Each boot of a toy robot holds a geared motor. Design one half of its housing, the half toward +z, to serve both boots. Datum: the seam at z = 0; x to the heel, y up from the sole.

**Inside**
- Motor: Ø20 with flats 15 apart that face ±z, 25 long, axis in the seam at x = 0, front face at y = 33, nose Ø6. A Ø10 end boss, 2 high, and its tags leave at the top.
- Three loose pins, Ø2 × 16, their length held to +0/−0.2 and their ends chamfered 0.2: at (0, 19) and (0, 10), centred on the seam, and at (9.5, 10), centred at z = 0.45. Their gears end at z = 1.2, 3.4 and 7.2.
- Axle at (19, 10), Ø2.4 here, at up to 150 rpm; its gear ends at z = 7.0. The largest gear is Ø14.7.

**Outside**
- Wheels turn from z = 9.5 outward.
- The boot has Ø3.2 sockets at (−5, 24) and (4, 48), starting at z = 9.1.

A jammed wheel loads the third pin with about 25 N for a second. Keep lint out. 200,000 a year; the other half will suit, and takes the heads of the self-tapping 2.2 × 6.5 screws.

Thickness rules this part: the third gear ends at 7.2 and the wheels start at 9.5. I give the case 7.6 of room and a 1.4 wall, 9.0 in all, moulded in ABS.

The pins lie in blind Ø2.03 holes, so nothing has to be pressed or riveted. Bosses rise to 0.15 from each gear and set its end play. At the third pin the hole runs on to 8.5 and leaves a 0.5 floor. The pin still gets only about 1.1 of hold, 0.9 of it behind the chamfer; the shortest pin, slid toward the other half, keeps 0.65. The case takes some 13 of the 25 N there, about 7 MPa and at worst 10, where ABS yields near 40.

The axle runs in a Ø2.48 moulded hole, greased, which is enough at 150 rpm. A cross rib locates the motor's nose, the walls fit its flats, and a notch at the top frees the end boss and the tags.

Two bosses take the screws, and their tips locate the other half. Two Ø3 pegs outside hang the drive in the boot. The closed outline follows gears and motor and keeps hair off the teeth.

CAD program (CadQuery, mm):

```python
"""Gear case."""

import math
import cadquery as cq

RIDE = 2  # heights are taken from the soles, which the wheels hold this far off the floor
CORE_DRAFT = 0.6
PILOT_D, BOSS_D = 1.75, 4.4
SPIGOT = 1.2  # each boss enters its well, which locates the halves
END_PLAY = 0.15
MODULE = 0.5
PINION_TEETH = 10
SECOND_TEETH = 26
THIRD_TEETH = 28
OUTPUT_TEETH = 28
GEAR_W, OUTPUT_W, GEAR_GAP, PINION_LAP = 2, 3.4, 0.4, 0.2
PIN_D = 2
PIN_L = 16
PIN_END_PLAY, PIN_FLOOR = 0.05, 0.5  # at each end of a pin; what the case keeps over the third gear's
WHEEL_D = 24
AXLE = (19, WHEEL_D / 2 - RIDE)
THIRD = (AXLE[0] - MODULE * (PINION_TEETH + OUTPUT_TEETH) / 2, AXLE[1])
SECOND = (THIRD[0] - MODULE * (PINION_TEETH + THIRD_TEETH) / 2, AXLE[1])
CROWN = (SECOND[0], AXLE[1] + MODULE * (PINION_TEETH + SECOND_TEETH) / 2)
MOTOR_D = 20
MOTOR_L = 25
MOTOR_Y = CROWN[1] + 14
CASE_ROOM, CASE_WALL, CASE_R = 7.6, 1.4, 8
CASE_SCREWS, CASE_PEGS, CASE_PEG_D = [(-12.2, 25.4), (12, 22.2)], [(-5, 24), (4, 48)], 3
GEAR_SEAT_D = 2.4
AXLE_PLAY = 0.08


def tan(degrees):
    return math.tan(math.radians(degrees))


def outline(corners):
    """A closed wire through corners (x, y) or (x, y, radius)."""
    wire = cq.Wire.makePolygon([cq.Vector(c[0], c[1], 0) for c in corners], close=True)
    for x, y, radius in (c for c in corners if len(c) > 2):
        corner = min(wire.Vertices(), key=lambda v: (v.Center() - cq.Vector(x, y, 0)).Length)
        wire = wire.fillet2D(radius, [corner])
    return wire


def drafted(lobes, height, angle=CORE_DRAFT, inset=0.0):
    """The lobes joined, each drawn up from the seam and narrowing on the way."""
    body = None
    for corners in lobes:
        wire = outline(corners)
        if inset:
            wire = wire.offset2D(-inset, "intersection")[0]
        lobe = cq.Workplane("XY").add(wire).toPending().extrude(height, taper=angle)
        body = body.union(lobe) if body else lobe
    return body


def post(at, d, z0, z1, angle=-CORE_DRAFT):
    """A round boss or hole, d across at z0: it widens toward z1, or narrows if the angle is positive."""
    plane, length = cq.Plane((at[0], at[1], z0), (0.6, 0.8, 0), (0, 0, z1 - z0)), abs(z1 - z0)
    cone = cq.Solid.makeCone(d / 2, d / 2 - length * tan(angle), length)
    return cq.Workplane(obj=cone.moved(cq.Location(plane)))


def hole(at, d, z0, z1):
    """A cored hole, d across at its far end z1 and a little wider at z0."""
    return post(at, d, z1, z0)


def pilot(at, z0, z1):
    lead_in = [(0, z0 - 1), (PILOT_D / 2 + 0.3, z0 - 1), (PILOT_D / 2 + 0.3, z0), (PILOT_D / 2, z0 + 0.4),
               (PILOT_D / 2 - (z1 - z0 - 0.4) * tan(CORE_DRAFT), z1), (0, z1)]
    return cq.Workplane("XZ").polyline(lead_in).close().revolve(360, (0, 0), (0, 1)).translate((at[0], at[1], 0))


def y_on_line(a, b, x):
    return a[1] + (b[1] - a[1]) * (x - a[0]) / (b[0] - a[0])


SECOND_Z = -1.2
THIRD_Z = SECOND_Z + GEAR_W + GEAR_GAP
OUTPUT_Z = THIRD_Z + GEAR_W + GEAR_GAP
GEAR_TOPS = {CROWN: THIRD_Z, SECOND: THIRD_Z + GEAR_W + PINION_LAP,
             THIRD: OUTPUT_Z + OUTPUT_W + PINION_LAP, AXLE: OUTPUT_Z + OUTPUT_W}
PIN_MIDDLES = {CROWN: 0, SECOND: 0, THIRD: CASE_ROOM + CASE_WALL - PIN_FLOOR - PIN_END_PLAY - PIN_L / 2}  # the third gear runs close to the case's wall, so its pin reaches deeper into it

r, motor, top = CASE_R + CASE_WALL, MOTOR_D / 2 + 0.2 + CASE_WALL, MOTOR_Y + MOTOR_L + 0.2 + CASE_WALL
left, right = SECOND[0] - r + 0.3, AXLE[0] + r

# The case is three convex lobes that overlap: the gears, the screw beside the crown, and the motor.
gear_lobe = [(left, AXLE[1] - r, 5), (right, AXLE[1] - r, 8), (right, AXLE[1] + 8, 8),
             (0, y_on_line((right, AXLE[1] + 8), (motor, MOTOR_Y - 2), 0)), (left, CROWN[1] + 6)]
screw_lobe = [(-17, CROWN[1] + 11, 3), (-17, CROWN[1] + 2, 3),
              (0, y_on_line((-17, CROWN[1] + 2), (left, CROWN[1] - 2), 0)),
              (0, y_on_line((-17, CROWN[1] + 11), (-motor, MOTOR_Y - 2), 0))]
motor_lobe = [(-motor, CROWN[1] + 3), (motor, CROWN[1] + 3), (motor, top, 2), (-motor, top, 2)]
shape = [gear_lobe, screw_lobe, motor_lobe]

# The room inside, less the rib before the motor and the posts that the gears run against
room = drafted(shape, CASE_ROOM, inset=CASE_WALL)
spread = 11 * tan(CORE_DRAFT)
rib = (
    cq.Workplane("YZ")
    .polyline([(MOTOR_Y - 1.5, -1), (MOTOR_Y - 0.15, -1), (MOTOR_Y - 0.15 + spread, 10), (MOTOR_Y - 1.5 - spread, 10)])
    .close()
    .extrude(14, both=True)
)
room = room.cut(rib)
for at, z in GEAR_TOPS.items():
    room = room.cut(post(at, GEAR_SEAT_D + 2.2 if at == AXLE else 4, z + END_PLAY, 10))

case = drafted(shape, CASE_ROOM + CASE_WALL, 1).faces(">Z").edges().fillet(0.8).cut(room)

for at in CASE_PEGS:
    case = case.union(post(at, CASE_PEG_D, CASE_ROOM + CASE_WALL, 13, 1))

# A boss that a screw cuts its thread in. Its tip enters the well of the other half.
for at in CASE_SCREWS:
    case = case.union(post(at, BOSS_D, -SPIGOT, CASE_ROOM + CASE_WALL / 2))
    case = case.cut(pilot(at, -SPIGOT, CASE_ROOM))

for at, z in PIN_MIDDLES.items():
    case = case.cut(hole(at, PIN_D + 0.03, -5, z + PIN_L / 2 + PIN_END_PLAY))
case = case.cut(hole(AXLE, GEAR_SEAT_D + AXLE_PLAY, -5, CASE_ROOM + CASE_WALL + 0.1))

# the motor's nose and end cap
nose = cq.Workplane("XZ", origin=(CROWN[0], MOTOR_Y - 3, 0)).circle(6.15 / 2).extrude(-4)
end_cap = cq.Workplane("XY", origin=(0, top - 1, -1)).rect(16.8, 4).extrude(6.3, taper=CORE_DRAFT)
case = case.cut(nose).cut(end_cap)

result = case
```
